The back of a walking robot's shank needs a cover over two ankle drives and their moving rods, the same for both legs, 200 a year. From the knee axis (y back, z up), two cross pieces offer M3 threads at x = 0, y = 14, z = -255 and -335; the cranks and rods sweep out to x = ±53 and back to y = 47 between z = -83 and -229. The thigh folds down on the calf at 135° of bend, as far as a plane through the knee axis that falls backward at 60° below the horizontal, and the shoe's heel, 72 mm wide, rises to z = -388 when the toe points down.

The rods need width high up and the heel needs air below, so the cover follows a calf: 126 mm wide at its fullest, back to y = 67 at z = -200, and slimmer toward the ankle. I print it in PA12 powder with a 2.5 mm wall and paint it. At 200 a year a mould for this form, with its wells and undercut top, wouldn't pay.

At the top the skin is cut along the thigh's plane, and the wall continues along the cut, so nobody looks or reaches into the drives from above.

At the bottom an arch 78 mm wide opens the back below z = -365. The heel passes with 3 mm on each side and 23 mm over it. Two M3 screws hold the cover. They sit in deep wells on the middle line, which also makes the part its own mirror image.

The model, in FreeCAD:

```python
"""Calf cover."""

import math
import FreeCAD as App
import Part
from FreeCAD import Vector

X, Y, Z, CENTRE = Vector(1, 0, 0), Vector(0, 1, 0), Vector(0, 0, 1), Vector(0, 0, 0)
FAR = 600
CLEAR, SINK = 3.4, 6  # M3 screws


def outline(corners, across):
    """The face inside a belt round circles (u, v, radius), taken counter-clockwise; a negative radius rounds an inside corner."""
    def point(u, v):
        return across * u + Z * v

    def polar(radius, angle):
        return point(radius * math.cos(math.radians(angle)), radius * math.sin(math.radians(angle)))

    spans = []
    for (u0, v0, r0), (u1, v1, r1) in zip(corners, corners[1:] + corners[:1]):
        normal = math.degrees(math.atan2(v1 - v0, u1 - u0) - math.acos((r0 - r1) / math.hypot(u1 - u0, v1 - v0)))
        spans.append((point(u0, v0) + polar(r0, normal), point(u1, v1) + polar(r1, normal), normal))
    edges = []
    for (u, v, r), (_, arrive, before), (leave, end, after) in zip(corners, spans[-1:] + spans[:-1], spans):
        sweep = (after - before) % 360 if r > 0 else -((before - after) % 360)
        if (leave - arrive).Length > 1e-4:
            edges.append(Part.Arc(arrive, point(u, v) + polar(r, before + sweep / 2), leave).toShape())
        edges.append(Part.LineSegment(leave, end).toShape())
    return Part.Face(Part.Wire(edges))


def oblong(u0, u1, v0, v1, r=0):
    return [(u0 + r, v0 + r, r), (u1 - r, v0 + r, r), (u1 - r, v1 - r, r), (u0 + r, v1 - r, r)]


def prism(axis, start, end, corners):
    """The outline drawn across an axis (in y, z across x; x, z across y), from start to end along it."""
    along, across = (X, Y) if axis == "x" else (Y, X)
    face = outline(corners, across)
    face.translate(along * start)
    return face.extrude(along * (end - start))


WALL = 2.5  # hard shells, in soft-touch paint
SEAM = 0.6  # gap between neighbouring shells
SHANK_SKIN = [(-428, -42, 42, -40, 48, 2.9), (-395, -43, 43, -42, 54, 3), (-325, -46, 46, -44, 58, 3),
              (-250, -53, 53, -46, 63, 3.3), (-200, -58.5, 58.5, -49, 67, 3.6), (-150, -61, 61, -53, 65, 3.1),
              (-110, -63, 63, -57, 61, 3), (-65, -60, 60, -62, 54, 3.3), (-20, -57, 57, -63, 50, 3.8)]


def section(z, x0, x1, y0, y1, n):
    """A rounded outline at height z, between an ellipse and a rectangle."""
    def full(v):
        return math.copysign(abs(v) ** (2 / n), v) if abs(v) > 1e-9 else 0

    turns = [k * math.pi / 200 for k in range(401)]
    fine = [Vector((x0 + x1 + (x1 - x0) * full(-math.sin(t))) / 2, (y0 + y1 + (y1 - y0) * full(math.cos(t))) / 2, z) for t in turns]
    run = [0]
    for a, b in zip(fine, fine[1:]):
        run.append(run[-1] + (b - a).Length)
    points = []
    for k in range(24):
        s = run[-1] * k / 24
        i = max(j for j in range(400) if run[j] <= s)
        points.append(fine[i] + (fine[i + 1] - fine[i]) * ((s - run[i]) / (run[i + 1] - run[i])))
    curve = Part.BSplineCurve()
    curve.interpolate(Points=points, PeriodicFlag=True, Parameters=[float(k) for k in range(25)])
    curve.setOrigin(13)  # the seam runs down the front, which the cover leaves open
    return Part.Wire([curve.toShape()])


def even(rows, step):
    """Rows at even steps, on curves that pass through the given ones without overshooting."""
    steps = [math.hypot(b[0] - a[0], max(abs(v - u) for u, v in zip(a[1:5], b[1:5]))) for a, b in zip(rows, rows[1:])]
    rates = [[(v - u) / h for u, v in zip(a, b)] for a, b, h in zip(rows, rows[1:], steps)]
    slopes = [rates[0], *([2 * p * q / (p + q) if p * q > 0 else 0 for p, q in zip(a, b)] for a, b in zip(rates, rates[1:])), rates[-1]]
    out, count = [], max(round(sum(steps) / step), 8)
    for i in range(count):
        s, k = i * sum(steps) / (count - 1), 0
        while k < len(steps) - 1 and s > steps[k]:
            s, k = s - steps[k], k + 1
        t, h = s / steps[k], steps[k]
        out.append([(1 + 2 * t) * (1 - t) ** 2 * a + t * (1 - t) ** 2 * h * p + t * t * (3 - 2 * t) * b + t * t * (t - 1) * h * q
                    for a, b, p, q in zip(rows[k], rows[k + 1], slopes[k], slopes[k + 1])])
    return out


def skin(rows, wall=0.0, step=20):
    """The solid through the rows; with a wall, the room inside it, which runs past each end."""
    rows = even(rows, step)
    if wall:
        near = [(rows[max(k - 1, 0)], rows[min(k + 1, len(rows) - 1)]) for k in range(len(rows))]
        lean = [[math.atan2((b[i] - a[i]) * (-1) ** i, b[0] - a[0]) for i in range(1, 5)] for a, b in near]
        rise = [sum(math.sin(v) for v in four) / 4 * wall for four in lean]
        rows = [[r[0] + up, *(r[i] - (-1) ** i * (wall / math.cos(v) - up * math.tan(v)) for i, v in enumerate(four, 1)), r[5]]
                for r, four, up in zip(rows, lean, rise)]
        for end, way in ((0, -1), (-1, 1)):
            rows[end][0] += -rise[end] + way * 0.5
    return Part.makeLoft([section(*r) for r in rows], True, False, False, 8)


EAR_IN = 46.5
EAR_OUT = 53.5
SHIN_SPACERS = (-255, -335)
CALF_BOLTS = [Vector(0, 14, z) for z in SHIN_SPACERS]
GRIP = 3
KNEE_BARREL = 60
KNEE_DISC = 39


def hollowed(shell, room, places):
    """Takes the room out of a cover, but leaves a boss for each screw, with its hole and a well for the head."""
    for p in places:
        room = room.cut(Part.makeCylinder((SINK + 3.6) / 2, 120, p, Y))
    shell = shell.cut(room)
    for p in places:
        shell = shell.cut(Part.makeCylinder(CLEAR / 2, GRIP + 2, p - Y, Y))
        shell = shell.cut(Part.makeCylinder((SINK + 0.4) / 2, 120 - GRIP, p + Y * GRIP, Y))
    return shell


def grown(corners, by):
    return [(u, v, r + by) for u, v, r in corners]


def sector(angle, offset=0):
    """What lies behind a plane through a lateral hinge, turned by angle from the upright."""
    return Part.makeBox(2 * FAR, FAR + offset, 2 * FAR, Vector(-FAR, -offset, -FAR)).rotated(CENTRE, X, angle)


def shank_shell():
    hood, wide = KNEE_BARREL + 1.2, EAR_IN + 0.3
    ear = EAR_OUT + 0.3
    shell = skin(SHANK_SKIN).cut(sector(30))
    shell = hollowed(shell, skin(SHANK_SKIN, WALL).cut(sector(30, WALL)), CALF_BOLTS)
    shell = shell.cut(Part.makeCylinder(hood, 2 * wide, Vector(-wide, 0, 0), X))
    shell = shell.cut(Part.makeCylinder(KNEE_DISC + SEAM, 140, Vector(-70, 0, 0), X))
    shell = shell.cut(Part.makeBox(2 * ear, 60, 56, Vector(-ear, 0, -56)))
    return shell.cut(prism("y", 12, FAR, oblong(-39, 39, -FAR, -365, 20)))


def knee_seam(gap):
    return prism("y", -FAR, 15 + gap, grown([(14, -52, 34), (75, -52, 1), (75, 60, 1), (-75, 60, 1), (-75, -52, 1), (-14, -52, 34)], gap))


def calf_seam(gap):
    return prism("x", -FAR, FAR, grown([(-16, -405, 5), (200, -409, 1), (200, 0, 1), (16, 0, 1), (3, -120, -12), (23, -190, 45)], gap))


result = shank_shell().common(calf_seam(-SEAM / 2)).cut(knee_seam(SEAM / 2)).removeSplitter()
Part.show(result)
```
